- Swings a robot finger sideways by ±15°, driven by a small gear wheel.
- Datum: the swing axis, and the end face of a spacer at height 0.
- Shaft: hexagon 6.31 mm across flats, up to height 3.3; at mid-swing one flat faces the wheel. The part slides on by hand.
- Above it, at height 3.6, lies the inner ring of a 6 x 13 mm ball bearing. Spacer, part and ring are clamped together; the outer ring must stay free. The spacer is 10.1 mm inside and 11.6 mm outside.
- Wheel: 40 teeth, module 0.4, 20°, axis 23 mm away, teeth from height 0 to 2.6.
- Room: floor at -0.3, cover at 2.9. From height 1.7 up, a fixed bore of 11.8 mm surrounds the axis, open toward the wheel.
- Side walls of the room, alike left and right: from the edge of a 13.6 mm bore round the axis, 4.8 mm beside the axis and 4.8 mm toward the wheel, straight to 9.3 mm beside and 11.6 mm toward it, then 9.3 mm beside. They are the end stops of the swing, and must lie beyond ±15°.
- Torque: 0.5 N m peak, both ways. Greased.
- 800 a year.

The wheel's pitch radius is 8 mm, so mine is 15 mm: 75 teeth on a full circle. The joint only swings ±15°, and I keep eight teeth, 38.4°. At either end of travel 4.2° of teeth remain beyond the line of centres, nearly one pitch. The arm meets the side walls at about 19.6°, 4.6° past its travel.

At 0.5 N m the teeth carry 500 / 15 = 33 N. Over 2.6 mm of width that bends them with about 33 / (2.6 x 0.4 x 0.43) = 74 MPa. I choose 42CrMo4, hobbed and hardened, for wear and for the corners of the hexagon.

The hexagonal hole is 6.35 mm, a quarter-inch broach. The hub is 11 mm across: it bears on the inner 0.45 mm of the spacer's end face, and clears the fixed bore by 0.4 mm all round. A collar of 8.6 mm carries on to height 3.6, so it presses on the bearing's inner ring only.

The part in build123d (millimetres):

```python
"""Spread sector."""

from math import acos, cos, degrees, pi, radians, sin, sqrt, tan
from build123d import *

PINION_Z = 12
WHEEL_Z = 36
IDLER_Z = 26
END_IDLER_Z = 20
BACKLASH, SHIFT = 0.1, {PINION_Z: 0.3, WHEEL_Z: 0.3, IDLER_Z: -0.3, END_IDLER_Z: -0.3}  # in modules
ROOT_FLOOR = 16.3
GEAR_LIFT = 0.3
REAR_Y = 20.2
GEAR_Y = ROOT_FLOOR + GEAR_LIFT
STEM_HEX = 6.35
RACE_SHOULDER = 8.6
ROOT_MODULE = 0.4
SECTOR_Z = 75
SECTOR_TEETH = 8
SECTOR_W = 2.6
SECTOR_HUB_D = 11
MILL_R = 1.55
UP = (Align.CENTER, Align.CENTER, Align.MIN)
CUT = Mode.SUBTRACT


def polar(r, angle):
    return r * cos(radians(angle)), r * sin(radians(angle))


def round_at(sketch, points, r):
    """Rounds the corners of a sketch that lie nearest the points."""
    fillet([sketch.vertices().sort_by_distance((*p, 0))[0] for p in points], r)


def rod(d, z0, z1, mode=Mode.ADD):
    with Locations((0, 0, min(z0, z1))):
        Cylinder(d / 2, abs(z1 - z0), align=UP, mode=mode)


def gear_outline(module, teeth):
    """Involute spur gear, 20 degrees, with a tooth on +X."""
    pitch, shift = module * teeth / 2, SHIFT.get(teeth, 0)
    base, root, tip = pitch * cos(radians(20)), pitch + (shift - 1.25) * module, pitch + (shift + 1) * module
    roll = lambda r: tan(acos(base / r)) - acos(base / r)
    half = lambda r: degrees((pi / 2 + 2 * shift * tan(radians(20)) - BACKLASH) / teeth + roll(pitch) - roll(max(r, base)))
    start = base if base > root + 0.2 * module else root
    with BuildSketch(mode=Mode.PRIVATE) as outline:
        with BuildLine():
            for k in range(teeth):
                point = lambda r, side, k=k: polar(r, 360 * k / teeth + side * half(r))
                for side in (-1, 1):
                    ThreePointArc(point(start, side), point(pitch, side), point(tip, side))
                    if start > root:
                        Line(point(root, side), point(start, side))
                Line(point(tip, -1), point(tip, 1))
                Line(point(root, 1), point(root, -1, k + 1))
        make_face()
    return outline.sketch


SECTOR_TURN = 180 / SECTOR_Z  # the arm points at a tooth gap
SECTOR_HEX = [polar(STEM_HEX / sqrt(3), SECTOR_TURN + 30 + 60 * k) for k in range(6)]
rim = gear_outline(ROOT_MODULE, SECTOR_Z)

half = 180 * SECTOR_TEETH / SECTOR_Z
with BuildPart() as gear:
    with BuildSketch() as arm:
        add(rim)
        Polygon((0, 0), polar(20, SECTOR_TURN - half), polar(20, SECTOR_TURN + half), align=None, mode=Mode.INTERSECT)
        Circle(SECTOR_HUB_D / 2)
        round_at(arm, [polar(SECTOR_HUB_D / 2, SECTOR_TURN + side * half) for side in (-1, 1)], MILL_R)
    extrude(amount=SECTOR_W)
    rod(RACE_SHOULDER, 0, REAR_Y - GEAR_Y)
    with BuildSketch():
        Polygon(*SECTOR_HEX, align=None)
    extrude(amount=REAR_Y - GEAR_Y, mode=CUT)

result = gear.part
```
